A press feeder's head stands on a box that can be raised and lowered. Four upright posts steady the box, which is clamped to them. Design the foot that holds a post to the machine's base.

Datum is the post's guide face, on which the box slides. The post is mild steel flat bar, 70 mm wide, and extends 20 mm outward from that face. An 8 mm web stiffens its outer side, 17.5 mm off centre, and reaches 47 mm out. Below lies a milled pad, from 4 mm behind the datum to 50 mm outside it and 98 mm wide. It has two M12 threads 36 mm outside the datum and 64 mm apart; the screw heads are 18 mm in diameter.

Posts are set against the box before they are tightened down. The box covers the inner side, so tools reach only the outer one.

If the strip jams, the feed pushes with 7.7 kN. Each post then bends its foot by 7.7 / 4 x 0.313 / 2 = 0.3 kN m, either way along the strip. We need 240 feet a year.

The foot is a block of S235, 48 x 90 x 20 mm, laser cut and drilled, with the post and its web welded on top.

It lies wholly outside the guide face, because only there can a key reach the screws. The two holes match the pad, 36 mm out and 64 mm apart. An 18 mm head then clears the post by 7 mm and the web by 1.5 mm. That 1.5 mm has no room for a weld: a 4 mm fillet there would reach 2.5 mm under the head, which could not seat. So the web must be welded to the foot only on its other side, toward the middle of the post. The heads reach 45 mm out and 41 mm to each side, so a 48 x 90 mm foot supports them fully.

The holes are 13.5 mm for M12 screws. That gives 0.75 mm of play all round, so the post can be pushed flat against the box before it is tightened.

The weakest section runs through both holes, where 90 - 2 x 13.5 = 63 mm of width remains. At 20 mm thickness its modulus is 4,200 mm³, and the full 300 N m gives 71 MPa.

The part in OpenSCAD (millimetres):

```openscad
// Post foot.

$fn = 96;

CLEAR_M12 = 13.5;
POST_PAD_L = 48;
POST_PAD_W = 90;
POST_PAD_T = 20;
POST_BOLTS = [[36, -32], [36, 32]];
eps = 0.01;

difference() {
    translate([0, -POST_PAD_W / 2, 0])
        cube([POST_PAD_L, POST_PAD_W, POST_PAD_T]);

    for (at = POST_BOLTS)
        translate([at[0], at[1], -eps])
            cylinder(d = CLEAR_M12, h = POST_PAD_T + 2 * eps);
}
```
